A 10 L spray tank that lifts out of a drone from above. Datum: ground under the bay's centre; x is sideways, y aft.

- Bay: 186 mm between beams (x), 184 mm between bodies (y). Beams span z = 413 to 473.
- Covers on the bodies: the front one rises to z = 559 at y = -93; the rear one slopes aft from y = 93 at z = 483 to y = 185 at z = 631.
- Two hangers: each three M4, at x = ±78, y = 0 and ±38, z = 495.
- Four feet: M4 at x = ±53, y = ±63, on the underside at z = 245.
- Pump, 52 x 71 x 115 mm, carried inside the bay: four M4, 54 mm apart in y and 60 mm in z.
- M4 inserts: closed, 8 x 9.5 mm.
- Outlet: 20 mm hole in the floor at x = -8, y = 0.
- Filler: a collar to be welded on, 108 mm across with a 96 mm spigot. Its axis passes y = 100, z = 655 and leans 20° aft; its seat is 22 mm along it.
- Top below z = 800. Carried full by hand.
- Crop chemicals; 400 a year.

A hollow part with a grip, at 400 a year, suits rotational moulding: the tool is cheap and needs no inner core. HDPE stands the chemicals and welds to the filler. The wall is 2.5 mm.

A column of 156 x 176 mm fits the bay, and a head 228 mm wide spreads above the beams to reach the volume, which is to be checked by filling. Ramped pads widen the column to 182 mm between the beams, so it centres itself with 2 mm a side.

The pump sits in a recess that reaches in to x = 20, so the pump itself doesn't stick out as the tank is lifted. A groove below it leads the suction hose.

All 14 inserts go into blind bosses, set with heat. The holes are 7.4 mm across and 11 mm deep, so the knurls melt 0.3 mm into the plastic all round; in holes of the inserts' own 8 mm they would have none to melt into, and could pull out. If the inserts' maker gives another size, the mould's pins take that. No screw pierces the wall, and below the liquid only the outlet does. The filler is routed open to 96 mm.

A hollow handle lies across the tank and rises to z = 750. The full tank weighs some 12 kg, and to carry it safely a gloved hand needs an opening of about 115 x 45 mm. A handle along the tank, up to z = 725, would leave 54 mm of length and 22 to 42 mm of height, which takes a few fingers, not a whole glove. Across the tank the legs stand on the head's shoulders, 132 mm apart, and the bar clears the head by at least 46 mm. It also stays over 50 mm ahead of the filler's collar, which leaves room for the knuckles. The mould needs a loose piece in two halves to form the opening, one drawn forward and one aft.

The part in build123d (millimetres):

```python
"""Tank."""

import functools
import itertools
import math
from build123d import *

TANK_Z, COLUMN_X, COLUMN_Y, TANK_R, TANK_WALL = 245, 78, 88, 14, 2.5
TANK_HEAD = [(100, -52, 526), (100, 70, 526), (86, -90, 584), (100, -62, 584), (100, 108, 602), (62, 140, 610), (100, -56, 604), (56, -86, 618), (44, 40, 664), (56, 116, 636), (24, 146, 626)]
NECK_AT = (0, 100, 655)
NECK_LEAN = 20
NECK_D = 108
STUB_TOP = 22
STUB_HOLE = 96
HANDLE_X, HANDLE_Y, HANDLE_Z, HANDLE_W, HANDLE_T = 86, -20, 730, 44, 40  # it lies across the tank, and its opening takes a gloved hand
RECESS_X, RECESS_Y, RECESS_Z, HOSE_GROOVE_X, HOSE_GROOVE_Y = 20, 44, (275, 402), 40, 14
TANK_PADS = [(x, s * 46, z) for x, z in ((61, 420), (77, 448), (77, 452), (60, 452)) for s in (1, -1)]  # their ramps centre the tank between the beams
OUTLET_D = 20
OUTLET_X = -8
STAND_AT = (53, 63)
LUG_SCREW_Y = (-38, 0, 38)
LUG_SCREW_Z = 495
NUT_HOLE = 7.4  # the knurls of the 8 mm inserts melt into its wall
NUT_POCKET = 11
PUMP_SCREWS = [(y, z) for y in (-27, 27) for z in (305, 365)]


def sin(angle):
    return math.sin(math.radians(angle))


def cos(angle):
    return math.cos(math.radians(angle))


def tan(angle):
    return math.tan(math.radians(angle))


def aim(at, way=(0, 0, 1)):
    """A place whose z points along way."""
    return Plane(Vector(at), z_dir=Vector(way)).location


def spot(place, *point):
    return tuple((place * Pos(*point)).position)


def heading(place, *way):
    return tuple(Vector(spot(place, *way)) - place.position)


def rod(a, b, d, d_end=None):
    plane, length = Plane(Vector(a), z_dir=Vector(b) - Vector(a)), (Vector(b) - Vector(a)).length
    return Solid.make_cone(d / 2, d_end / 2, length, plane) if d_end else Solid.make_cylinder(d / 2, length, plane)


def ring(points):
    return Wire.make_polygon([Vector(*p) for p in points])


def turned(profile, axis="Z"):
    """An outline of (radius, height), revolved."""
    if axis == "Z":
        return Solid.revolve(Face(ring([(r, 0, h) for r, h in profile])), 360, Axis.Z)
    return Solid.revolve(Face(ring([(h, r * cos(-45), r * sin(-45)) for r, h in profile])), 360, Axis.X)


def drilled(holes):
    """Holes (mouth, way, diameter, depth) as a twist drill leaves them."""
    return [turned([(0, 0), (d / 2, 0), (d / 2, depth), (0, depth + d / 2 / tan(59))]).moved(aim(at, way)) for at, way, d, depth in holes]


def oblong(x0, x1, y0, y1):
    x0, x1, y0, y1 = min(x0, x1), max(x0, x1), min(y0, y1), max(y0, y1)
    return [(x0, y0), (x1, y0), (x1, y1), (x0, y1)]


def faceted(half, wall=0.0, opening=0, past=0.0, whole=False):
    """The convex body round these corners and their mirror images, each facet moved in by the wall; the top (1) or bottom (-1) opens instead, and moves out by past."""
    points = list(half) + ([] if whole else [(-x, y, z) for x, y, z in half if x])
    facets = {}
    for a, b, c in itertools.combinations(points, 3):
        u, v = ([q[i] - a[i] for i in range(3)] for q in (b, c))
        normal = [u[i - 2] * v[i - 1] - u[i - 1] * v[i - 2] for i in range(3)]
        if (size := math.hypot(*normal)) > 1e-3:
            for n in ([way * x / size for x in normal] for way in (1, -1)):
                if all(math.sumprod(p, n) < math.sumprod(a, n) + 1e-5 for p in points):
                    facets[tuple(round(x, 5) + 0.0 for x in n)] = (n, math.sumprod(a, n) + (past if n[2] * opening > 0.8 else -wall))
    faces = []
    for n, reach in facets.values():
        plane = Plane(Vector(*n) * reach, z_dir=n)
        outline = [tuple(plane.origin + plane.x_dir * x + plane.y_dir * y) for x, y in oblong(-2000, 2000, -2000, 2000)]
        for m, limit in facets.values():
            if m is not n:
                edges = [(p, q, math.sumprod(p, m) - limit, math.sumprod(q, m) - limit) for p, q in zip(outline, outline[1:] + outline[:1])]
                outline = [r for p, q, g, h in edges for r in [p] * (g < 1e-7) + ([tuple(x + (y - x) * g / (g - h) for x, y in zip(p, q))] if min(g, h) < -1e-7 and max(g, h) > 1e-7 else [])]
        if len(outline) > 2:
            faces.append(Face(ring(outline)))
    return Solid(Shell(faces)).fix()


def rounded(solid, radius):
    """A body grown all round, with round edges; by a negative radius it shrinks, with round inside corners."""
    return solid.offset_3d([], radius, kind=Kind.ARC)


SIDES = (1, -1)
CORNERS = [(1, -1), (-1, -1), (1, 1), (-1, 1)]  # front left, front right, rear left, rear right
NECK = Pos(*NECK_AT) * Rot(-NECK_LEAN, 0, 0)
UP, DOWN = (0, 0, 1), (0, 0, -1)
SIDE_NUTS = [((s * COLUMN_X, y, LUG_SCREW_Z), (s, 0, 0)) for s in SIDES for y in LUG_SCREW_Y] + [((RECESS_X, y, z), (1, 0, 0)) for y, z in PUMP_SCREWS]
TANK_NUTS = [((sx * STAND_AT[0], sy * STAND_AT[1], TANK_Z), DOWN) for sx, sy in CORNERS] + SIDE_NUTS
TANK_HOLES = [((OUTLET_X, 0, TANK_Z), UP, OUTLET_D, TANK_WALL + 2)]


def creases(solid):
    """The edges at which two faces meet at an angle."""
    normals = {}
    for face in solid.faces():
        for line in face.edges():
            normals.setdefault(line, []).append(face.normal_at(line.position_at(0.5)))
    return [line for line, ways in normals.items() if ways[0].dot(ways[-1]) < 0.995]


@functools.cache
def tank_skin(wall=0.0):
    """The outside of the tank, or the room in it."""
    r = TANK_R - wall
    column = faceted([(x, s * (COLUMN_Y - TANK_R - lean), z) for x, lean in ((0, 0), (COLUMN_X - TANK_R, 1.5)) for s in SIDES for z in (TANK_Z + TANK_R, 560)])
    recess = faceted([(x, s * (RECESS_Y - 8 + lean), z + way * lean) for x, lean in ((RECESS_X + 8, 0), (120, 2.5)) for s in SIDES for z, way in ((RECESS_Z[0] + 8, -1), (RECESS_Z[1] - 8, 1))], whole=True)
    groove = faceted([(x, s * (HOSE_GROOVE_Y - 8 + lean), z) for x, lean in ((HOSE_GROOVE_X + 8, 0), (120, 2.5)) for s in SIDES for z in (TANK_Z - 30, RECESS_Z[0] + 30)], whole=True)
    with BuildPart() as skin:
        add(rounded(column, r))
        add([rounded(recess, 8 + wall), rounded(groove, 8 + wall)], mode=Mode.SUBTRACT)
        fillet(creases(skin.part), 6 - wall)
        add([rounded(faceted(TANK_HEAD), r), rounded(faceted(TANK_PADS), r)])
        fillet(creases(skin.part), 3.5 + wall)
        with BuildLine(Plane.XZ.offset(-HANDLE_Y)) as grip:
            FilletPolyline((-HANDLE_X, 600), (-HANDLE_X, HANDLE_Z), (HANDLE_X, HANDLE_Z), (HANDLE_X, 600), radius=26)
        with BuildSketch(Plane((-HANDLE_X, HANDLE_Y, 600))):
            RectangleRounded(HANDLE_T - 2 * wall, HANDLE_W - 2 * wall, 15 - wall)
        sweep(path=grip.line)
        with BuildSketch(Plane(NECK) * Plane.XZ.location):
            with Locations((0, -35)):
                neck = Rectangle(NECK_D / 2 - wall, STUB_TOP + 35 - wall, align=(Align.MIN, Align.MIN))
            fillet(neck.vertices().sort_by_distance((NECK_D, 200))[0], 4 - wall)
        revolve(axis=Axis(NECK.position, heading(NECK, 0, 0, 1)))
        fillet(creases(skin.part), 4.5 + wall)
    return skin.part


def tank_body(wall=0.0):
    """The same with a blind boss for each insert: the wall closes over a pin, which is drawn before the mould opens."""
    pocket = rod((0, 0, 1), (0, 0, -NUT_POCKET - wall), NUT_HOLE + 2 * wall)
    pocket = pocket.fillet(wall - 0.1, pocket.edges().sort_by(Axis.Z)[:1]) if wall else pocket
    return tank_skin(wall).cut(*[pocket.moved(aim(at, out)) for at, out in TANK_NUTS])


with BuildPart() as tank:
    add(tank_body())
    add(tank_body(TANK_WALL), mode=Mode.SUBTRACT)
    add(rod((0, 0, STUB_TOP - TANK_WALL - 1), (0, 0, STUB_TOP + 1), STUB_HOLE).moved(NECK), mode=Mode.SUBTRACT)
    add(drilled(TANK_HOLES), mode=Mode.SUBTRACT)

result = tank.part
```
